- Guides two 5 mm cables out of a gripper through its end cover and takes the pull on them.
- Datum: the cover's foot, at mid-width; mm.
- Cover: 2 thick, with a notch 14 wide and 10.5 high, upper corners 3, open at the foot.
- Cables: centres 2.9 to either side, 6.5 up.
- Behind the cover is a duct 17 wide, whose floor is 3 up.
- A cable tie round both cables sits just behind the bush; it can pass on 80 N outward.
- It is fitted to a finished lead, with plugs on both ends.
- Workshop air, some oil.
- 1,500 a year.

Oil and the need to grip soft cables point to nitrile rubber, moulded in one piece.

It is a spool round the edge of the notch. The outer flange is 20 x 12.5 mm and 2 mm thick, the neck is as long as the cover is thick, and a second flange sits behind. That one is 16.6 mm wide to fit the 17 mm duct and starts 3 mm up to rest on its floor. It laps the notch by 1.3 mm on each side and 3 mm at the top, and this lap takes the pull of the tie; the full 80 N is still to be tested.

The neck is moulded 0.2 mm oversize at the sides and top, and the cable holes are 4.6 mm, so the rubber is squeezed both in the notch and on the cables. A shallow seam in the outer face marks the knife cut that lets the bush go over the finished lead; at its foot the cut must branch to both cable holes, which isn't drawn.

The part in OpenSCAD (millimetres):

```openscad
// Rubber bush. As moulded, before it is squeezed; y rises from the cover's foot, and z runs inward from its outer face.

$fn = 96;

DUCT_LOW = 3;
PLATE_T = 2;
// for the rubber bush
NOTCH_W = 14;
NOTCH_H = 10.5;
NOTCH_R = 3;
RUBBER_W = 20;
RUBBER_H = 12.5;
RUBBER_R = 5;
RUBBER_T = 2;
SLIT_W = 0.4; // the knife cut by which the bush goes over the finished lead is squeezed shut, and is drawn as a seam
// the flange behind the cover
KEEPER_W = 16.6;
KEEPER_H = 10.5;
CABLE_D = 5;
CABLE_Y = 2.9;
CABLE_Z = 6.5;
SQUEEZE = 0.2; // of the bush, in its notch and round each cable: a fifth of its wall
RIM_R = 0.8; // rounding of the flange's outer rim
eps = 0.01;

// Stands on y = 0, with its upper corners rounded.
module arch(width, height, radius) {
    hull() {
        translate([-width / 2, 0])
            square([width, height - radius]);
        for (side = [-1, 1])
            translate([side * (width / 2 - radius), height - radius])
                circle(radius);
    }
}

// Half section of the flange, from its middle out to its rounded rim.
module rim_section(reach) {
    polygon(concat(
        [[0, 0], [0, -RUBBER_T]],
        [for (a = [-90 : 3.75 : 0])
            [reach - RIM_R + RIM_R * cos(a), -RUBBER_T + RIM_R + RIM_R * sin(a)]],
        [[reach, 0]]
    ));
}

// The rim is rounded along the sides and the top, and square at the foot.
module flange() {
    hull()
        for (side = [0, 1])
            mirror([side, 0, 0])
                translate([0, RUBBER_H - RUBBER_R, 0]) {
                    rotate([90, 0, 0])
                        linear_extrude(RUBBER_H - RUBBER_R)
                            rim_section(RUBBER_W / 2);
                    translate([RUBBER_W / 2 - RUBBER_R, 0, 0])
                        rotate_extrude()
                            rim_section(RUBBER_R);
                }
}

// Rooted halfway into the flange.
module neck() {
    translate([0, 0, -RUBBER_T / 2])
        linear_extrude(RUBBER_T / 2 + PLATE_T)
            arch(NOTCH_W + 2 * SQUEEZE, NOTCH_H + SQUEEZE, NOTCH_R + SQUEEZE);
}

module keeper() {
    translate([0, DUCT_LOW, PLATE_T])
        linear_extrude(RUBBER_T)
            arch(KEEPER_W, KEEPER_H, NOTCH_R);
}

difference() {
    union() {
        flange();
        neck();
        keeper();
    }
    for (x = [-CABLE_Y, CABLE_Y])
        translate([x, CABLE_Z, -RUBBER_T - 1])
            cylinder(h = PLATE_T + 2 * RUBBER_T + 2, r = CABLE_D / 2 - SQUEEZE);
    translate([-SLIT_W / 2, CABLE_Z, -RUBBER_T - eps])
        cube([SLIT_W, RUBBER_H, SLIT_W + eps]);
}
```
